- Keeps rain off a flight control board on an open drone. 4 a year.
- Board: 100 x 70 x 1.6 mm, M3 screws on 92 x 62 mm, raised 10 mm on spacers.
- Ten M12 cable sockets, each with an M16 x 1.5 thread 8 mm long and an 18 mm hexagon: three on each long side, two on each short side. Plugs need 26 mm between centres. Leads run from each socket to the board's edge.
- A flat 3 mm cover closes the top on a 2 mm O-ring cord; it must come off for service.
- Stands on a 3 mm tray and is screwed from underneath.
- Vibration from sixteen rotors; nothing heavy rests on it.

Ten threaded sockets and an O-ring need thick, flat walls, which folded sheet can't give. At four a year a casting tool isn't worth making, so I mill it from 6061 plate and anodise it.

Outside it is 162 x 122 x 38 mm, with 6 mm walls: four turns of the M16 x 1.5 thread, and room on top for a groove 2.5 mm wide and 1.5 mm deep. The 2 mm cord stands 0.5 mm proud and is squeezed by the cover. Inside, 25 and 20 mm stay free round the board for the sockets' ends and leads.

The room's corners have a 22 mm radius. That leaves solid metal for M4 threads on 149 x 109 mm, outside the seal, from above for the cover and from below for the tray. The board's M3 threads go right through the 5 mm floor, so their screws need sealing thread locker.

The brief's 3 mm cover is too limp for this seal: the squeezed cord pushes back with about 1.8 N per mm, which would bow the cover 1.2 mm between screws 149 mm apart, so it lifts until only about 0.1 mm of squeeze is left at the middle of the long sides, and rain can get in. So I ask the cover's designer for 6 mm, with M4 x 12 screws; it then bows 0.15 mm at most and leaves 0.35 mm of squeeze. The case keeps rain out only with that cover. The screws reach 6 mm into the case, whose threads for them are 9 mm deep.

The model, in FreeCAD:

```python
"""Voter case."""

import FreeCAD as App
import Part
from FreeCAD import Vector

VOTER_PITCH = (92, 62)
VOTER_PLUGS = (26, 13)
VOTER_CASE = (162, 122, 38)
VOTER_WALL = 6
VOTER_FLOOR = 5
VOTER_ROOM_R = 22
VOTER_SCREWS = (149, 109)
GROOVE = (2.5, 1.5)
PANEL_SOCKET_Z = 21
PANEL_SOCKET = (16, 8, 14)
PITCH = {3: 0.5, 4: 0.7, 5: 0.8, 6: 1, 8: 1.25, 10: 1.5, 12: 1.75, 16: 2}
PY = (0, 1, 0)
NY = (0, -1, 0)
UP = (0, 0, 1)
DOWN = (0, 0, -1)
SIDES = (1, -1)


def grid(dx, dy, z=0):
    return [(i * dx / 2, j * dy / 2, z) for i in SIDES for j in SIDES]


def holes(shape, d, spots, way, depth):
    return shape.cut([Part.makeCylinder(d / 2, depth, Vector(*spot), Vector(*way)) for spot in spots])


def tapped(shape, d, spots, way, depth):
    """Blind threads, drilled three pitches deeper."""
    shape = holes(shape, d, spots, way, depth)
    return holes(shape, round(d - PITCH[d], 1), spots, way, depth + 3 * PITCH[d])


def rounded(w, d, h, r, z=0):
    box = Part.makeBox(w, d, h, Vector(-w / 2, -d / 2, z))
    return box.makeFillet(r, [e for e in box.Edges if e.BoundBox.ZLength > h / 2])


VOTER_SOCKETS = {"supply": (NY, 0), "radio": (NY, -VOTER_PLUGS[0]), "plant": (NY, VOTER_PLUGS[0]), **{k: (PY, (k - 1) * VOTER_PLUGS[0]) for k in range(3)},
                 **{(sx, sy): ((sx, 0, 0), sy * VOTER_PLUGS[1]) for sx in SIDES for sy in SIDES}}
GROOVE_LINE = (VOTER_CASE[0] - VOTER_WALL, VOTER_CASE[1] - VOTER_WALL, VOTER_ROOM_R + VOTER_WALL / 2)


def voter_socket(name, size=VOTER_CASE, out=0):
    """Where its axis meets the side of a case or board of that size, or so far outside it."""
    (u, v, _), along = VOTER_SOCKETS[name]
    return (u * (size[0] / 2 + out), along, PANEL_SOCKET_Z) if u else (along, v * (size[1] / 2 + out), PANEL_SOCKET_Z)


(w, d, h), (long, short, r) = VOTER_CASE, GROOVE_LINE
case = rounded(w, d, h, 6)
case = case.cut(rounded(w - 2 * VOTER_WALL, d - 2 * VOTER_WALL, h - VOTER_FLOOR, VOTER_ROOM_R, VOTER_FLOOR))
groove = rounded(long + GROOVE[0], short + GROOVE[0], GROOVE[1], r + GROOVE[0] / 2, h - GROOVE[1])
groove = groove.cut(rounded(long - GROOVE[0], short - GROOVE[0], GROOVE[1], r - GROOVE[0] / 2, h - GROOVE[1]))
case = case.cut(groove)
case = tapped(case, 4, grid(*VOTER_SCREWS, h), DOWN, 9)  # for M4 x 12 through a 6 mm cover
case = tapped(case, 4, grid(*VOTER_SCREWS), UP, 9)
case = holes(case, 3, grid(*VOTER_PITCH), UP, VOTER_FLOOR)
for name, ((u, v, _), _) in VOTER_SOCKETS.items():
    case = holes(case, PANEL_SOCKET[0], [voter_socket(name)], (-u, -v, 0), VOTER_WALL + 1)

result = case.removeSplitter()
Part.show(result)
```
